One sliding part changes a car CD deck from loading to playing. In mm, y counts back from the spindle and z up from the case's underside.

- It slides 14 back on two 3 mm pins with 5 mm heads, at (-20, 38) and (36, 38), and is stopped by them.
- Drive: PA6 gear, 30 teeth, module 0.5, 4 wide, at (-12, 26); up to 12 N.
- Loading end: the roller arm's 3 mm pin is free at (-46, 32). Playing end: the pin is held 4.25 lower. The arm pivots at (-30, 32).
- Loading end: the clamp arm's edge, y = 10 to 15, is held up at z = 45.9. Playing end: it is free to drop 3.5, and there floats 1.5 every way with the fingers.
- Two fingers, 6 wide, z = 31.5 to 32.5, with rear edges at y = 15 and 52, are gripped for loading. In play they float 1.5 every way.
- A switch at z = 24.5 is worked at each end: one is pressed forward to y = 26 at the loading end, the other back to y = 44 at the playing end.
- Held at both ends without power. 60,000 a year.

All these motions lie in one plane, so the slider is a flat acetal plate, 2 mm thick, moulded with every cam in its outline. Acetal slides well on steel; grease helps. Only the rack is thickened, to the gear's 4 mm.

Two slots, 3.2 mm high, guide the plate and stop it at both ends. They are stepped so that the pin heads sink in.

At the front a sloping nose pushes the roller arm's pin down. The pin stands level with the arm's pivot, so friction along the slope cannot wedge the arm. Near the middle of the upper edge a ramp lifts the clamp arm. Both slopes end in flats, so the sprung arms cannot push the slider back when power is off.

Each finger has a pair of jaws. They open by 1.5 mm up and down, narrow over 3.5 mm, and close to 1.2 mm on the 1 mm finger. On the way back they start to catch the fingers after about 1.5 mm, before the clamp lifts. A lug below works the switches.

The part in CadQuery (millimetres):

```python
"""Cam slider, drawn flat: X counts back from the spindle, Y up from the case's underside, and Z outward from the plate's inner face."""

from math import pi, radians, sin, tan
import cadquery as cq

T = 1
PIN = 3
PIN_HEAD = 5
PLAY = 0.1
EYE = PIN + 2 * PLAY
OPTICS_Z = 31.5
DECK_M, DECK_GEARS, GEAR_W = 0.5, (30, 14), 4
ARM_PIVOT = (-30, 32)
ARM_PIN = (-46, ARM_PIVOT[1])
ARM_SWING = 15.4
CAM_MOTOR = (-12, 26)
CAM_PINS = [(-20, 38), (36, 38)]
CAM_TRAVEL = 14
CLAMP_Z = 45.9
FLOAT = 1.5
FINGERS = (15, 52)
FINGER_W = 6
CAM_LUG = (26, 30)
CAM_SWITCH_Z = 24.5


def shape(*corners):
    """An outline of corners (u, v) or (u, v, radius)."""
    points = [c[:2] for c in corners]
    s = cq.Sketch().polygon([*points, points[0]])
    for u, v, r in (c for c in corners if len(c) > 2):
        s = s.reset().vertices(cq.selectors.NearestToPointSelector((u, v, 0))).fillet(r)
    return s.reset()


def rack(m, first, count, line, up):
    """Corners of a rack's tooth gaps along +u, the first at that place; its teeth point up (1) or down (-1) from the pitch line."""
    wide = lambda h: m * (pi / 4 + 0.04 + h * tan(radians(20)))
    return [(first + k * pi * m + s * wide(h), line + up * h * m) for k in range(count) for s, h in ((-1, 1), (-1, -1.2), (1, -1.2), (1, 1))]


CAM_LINE = CAM_MOTOR[1] + DECK_M * DECK_GEARS[0] / 2 + PLAY


def fork(y):
    """Corners of the jaws that lock the finger whose rear edge lies there, before the clamp is lifted."""
    mouth, low, high = y - CAM_TRAVEL + FLOAT, OPTICS_Z - PLAY, OPTICS_Z + T + PLAY
    return [(mouth - FINGER_W - 2 * FLOAT - 0.3, high + FLOAT), (mouth, high + FLOAT), (mouth + 3.5, high), (y + 0.5, high), (y + 0.5, low), (mouth + 3.5, low), (mouth, low - FLOAT), (mouth, low - 3.9, 1)]


(y, z), edge, jaw, lift, rear = ARM_PIN, CAM_LINE - DECK_M, OPTICS_Z - 4, FINGERS[0], FINGERS[1] + 3.5
drop = z + PIN / 2 - (ARM_PIVOT[0] - y) * sin(radians(ARM_SWING))
nose = [(y - 15, 41.8, 2), (y - 15, drop, 1), (y - 11.5, drop, 3), (y - 0.7, z + 2.7), (y + 4, z + 2.7, 1), (y + 6, edge)]  # lowers the roller, and holds it down on a flat
teeth = [*rack(DECK_M, CAM_MOTOR[0] - 11 * pi * DECK_M, 14, CAM_LINE, -1), (CAM_MOTOR[0] + 4.2, edge)]
lug = [(CAM_LUG[0], jaw, 1), (CAM_LUG[0], CAM_SWITCH_Z - 2, 1), (CAM_LUG[1], CAM_SWITCH_Z - 2, 1)]  # presses a switch at each end
ramp = [(rear, jaw, 1), (rear, 42.8, 2), (lift + 4, 42.8), (lift + 4, CLAMP_Z, 1), (lift - 3.3, CLAMP_Z, 2), (lift - 13.5, 40.5), (lift - 24, 40.5), (lift - 28, 41.8)]  # lowers the clamp

plate = cq.Workplane("XY").placeSketch(shape(*nose, *teeth, *fork(FINGERS[0]), *lug, *fork(FINGERS[1]), *ramp)).extrude(2)
# the rack is as wide as its gear
rack_rib = (
    cq.Workplane("XY", origin=(0, 0, 2))
    .placeSketch(shape((teeth[0][0] - 1, edge + 2), (teeth[0][0] - 1, edge), *teeth, (teeth[-1][0], edge + 2)))
    .extrude(GEAR_W - 2)
)

slot_centres = [(y - CAM_TRAVEL / 2, z) for y, z in CAM_PINS]
eyes = (
    cq.Workplane("XY")
    .pushPoints(slot_centres)
    .rect(CAM_TRAVEL + PIN, EYE)
    .extrude(2)
    .edges("|Z")
    .fillet(1.4)
)
head_slots = (
    cq.Workplane("XY", origin=(0, 0, T))
    .pushPoints(slot_centres)
    .slot2D(CAM_TRAVEL + PIN_HEAD + 0.4, PIN_HEAD + 0.4)
    .extrude(2 - T)
)

result = plate.union(rack_rib).cut(eyes).cut(head_slots)
```
